- Turntable of a robot's laser range finder, at 300 rpm, needing 0.004 N m. 100,000 a year.
- Datum: its axis; y ahead, z above the robot's floor level.
- Bearing 25 × 37 × 7, z = 70.5 to 77.5, inner ring fixed.
- Drive: motor 2,900 rpm, 1 mN m; pulley of 5 pitch radius, 57 from the axis; 1.5 mm round belt at z = 74.2.
- Fixed ring of vanes, radius 25 to 26.4, top at z = 78.3; a 6.4 × 4.2 photo interrupter must hang over it.
- Coil 13 × 16 × 6 on the axis, from z = 70.5, inside a fixed one of 17.4 bore. The axis stays open for an optical link.
- Laser Ø6 × 16 and lens barrel Ø9 × 15, axes at z = 90.3, 30 apart, crossing 0.6 m ahead.
- Circuit board behind the optics, at z = 84; a hood, top at z = 97.
- Deck opening: radius 38.

Range comes from the angle between laser and lens, so both must sit in one rigid piece. I mould it in PC-ABS, which shrinks little and evenly, as a 2 mm floor of 36 mm radius with everything hung from it or standing on it.

The belt runs in a vee groove at the edge, 33.5 in radius. That gives 6.7 to 1 and 6.7 mN m, against the 4 needed; the motor is throttled to hold 300 rpm.

Under the floor, one sleeve takes the bearing's outer ring and a thin tube takes the coil, open along the axis for the link. The floor's underside is at z = 79, 0.7 above the vanes. The interrupter drops through a pocket at 25.7 radius.

On top, two cradles carry each barrel. They end 0.3 below its axis, so it is glued in. So are the bearing, which has 0.07 to 0.2 of room all round in its sleeve, the coil and the interrupter. The lens's cradles are turned by 2.8°: 30/tan 2.8° is about 0.6 m. Posts at (±21.5, -10) carry the board, and two at y = ±30.5 the hood. Two jaws in the mould form the groove.

CAD program (CadQuery, mm):

```python
"""Laser rotor."""

from math import cos, radians, tan
import cadquery as cq

DRAFT, RIB_DRAFT = 1.0, 0.6
SMALL_PILOT = 1.75
SMALL_BOSS = 5.2
SIDES = (1, -1)  # ahead, behind
CORD = 1.5
PULLEY_GAP = 4.4
PULLEY_HEIGHT = 5.6
LASER_BASE_Z = 67
LASER_BEARING_Z, ROTOR_R, ROTOR_FLOOR, ROTOR_BELT_R, BEAM_Z, HOOD_TOP = 70.5, 36, 81, 33.5, 90.3, 97
DIODE_X, LENS_X, LENS_TOE, HOOD_SCREW_Y, COIL_HOLE = -17, 13, 2.8, 30.5, (0, -10.5)  # the two axes cross 0.6 m away
VANE_R = 25.7
INTERRUPTER = (6.4, 4.2, 5.6)
ROTOR_BOARD_Z, ROTOR_BOARD_SCREWS = 84, [(-21.5, -10), (21.5, -10)]
LASER_BELT_Z = LASER_BASE_Z + PULLEY_GAP + PULLEY_HEIGHT / 2


def turned(*profile):
    """A profile of (radius, z) revolved about z."""
    return cq.Workplane("XZ").polyline(profile).close().revolve(360, (0, 0), (0, 1))


def bosses(places, top, taper):
    """Drafted screw bosses standing on the rotor floor."""
    return (
        cq.Workplane("XY", origin=(0, 0, ROTOR_FLOOR))
        .pushPoints(places)
        .circle(SMALL_BOSS / 2)
        .extrude(top - ROTOR_FLOOR, taper=taper)
    )


def pilots(places, z, depth, d=SMALL_PILOT):
    """Drafted pilot holes with a lead-in, from the level z; a negative depth goes down."""
    way, r = 1 if depth > 0 else -1, d / 2 + 0.04
    hole = turned(
        (0, 0),
        (r + 0.3, 0),
        (r, way * 0.3),
        (r - abs(depth) * tan(radians(RIB_DRAFT)), depth),
        (0, depth),
    ).val()
    return cq.Workplane("XY", origin=(0, 0, z)).pushPoints(places).eachpoint(lambda loc: hole.moved(loc))


def groove(r, z, lip=1.1):
    """The edge of a pulley with a 40 degree vee that wedges the round belt at pitch radius r, from bottom to top."""
    half = lambda out: CORD / 2 / cos(radians(20)) + out * tan(radians(20))
    return [
        (r + lip, z - PULLEY_HEIGHT / 2),
        (r + lip, z - half(lip)),
        (r - 0.85, z - half(-0.85)),
        (r - 0.85, z + half(-0.85)),
        (r + lip, z + half(lip)),
        (r + lip, z + PULLEY_HEIGHT / 2),
    ]


def cradles(d, x, y, toe):
    """Two cradles for a barrel of diameter d that looks along y, turned by toe."""
    barrel = cq.Workplane("XZ", origin=(0, 0, BEAM_Z)).circle((d + 0.06) / 2).extrude(-14)
    return (
        cq.Workplane("XY", origin=(0, 0, ROTOR_FLOOR))
        .pushPoints([(0, 3), (0, 11)])
        .rect(d + 3.4, 2)
        .extrude(BEAM_Z - 0.3 - ROTOR_FLOOR, taper=RIB_DRAFT)
        .cut(barrel)
        .rotate((0, 0, 0), (0, 0, 1), toe)
        .translate((x, y, 0))
    )


hood_screws = [(0, way * HOOD_SCREW_Y) for way in SIDES]
floor, bearing, z = ROTOR_FLOOR - 2, LASER_BEARING_Z, LASER_BELT_Z

rotor = turned(
    (4.8, bearing - 0.5),
    (6.42, bearing - 0.5),
    (6.52, floor),
    (16.9, floor),
    (17, bearing + 7),
    (18.57, bearing + 7),
    (18.7, bearing + 0.5),
    (19, bearing),
    (20.5, bearing),
    (20.65, floor),
    (ROTOR_BELT_R - 2.7, floor),
    (ROTOR_BELT_R - 2.6, z - 2.8),
    *groove(ROTOR_BELT_R, z),
    (ROTOR_BELT_R + 1.1, floor),
    (ROTOR_R - 0.04, floor),
    (ROTOR_R, ROTOR_FLOOR),
    (4.65, ROTOR_FLOOR),
)

rotor = (
    rotor.union(bosses(ROTOR_BOARD_SCREWS, ROTOR_BOARD_Z, DRAFT))
    .union(bosses(hood_screws, HOOD_TOP - 4, RIB_DRAFT))
    .union(cradles(6, DIODE_X, 10, 0))
    .union(cradles(9, LENS_X, 13, LENS_TOE))
)

# coil hole and interrupter window
openings = cq.Workplane("XY", origin=(0, 0, floor))
rotor = rotor.cut(openings.center(*COIL_HOLE).circle(3 / 2).extrude(ROTOR_FLOOR - floor)).cut(
    openings.center(-VANE_R, 0).rect(INTERRUPTER[0] + 0.1, INTERRUPTER[1] + 0.1).extrude(ROTOR_FLOOR - floor)
)

result = rotor.cut(pilots(ROTOR_BOARD_SCREWS, ROTOR_BOARD_Z, floor - ROTOR_BOARD_Z)).cut(
    pilots(hood_screws, HOOD_TOP - 4, -10)
)
```
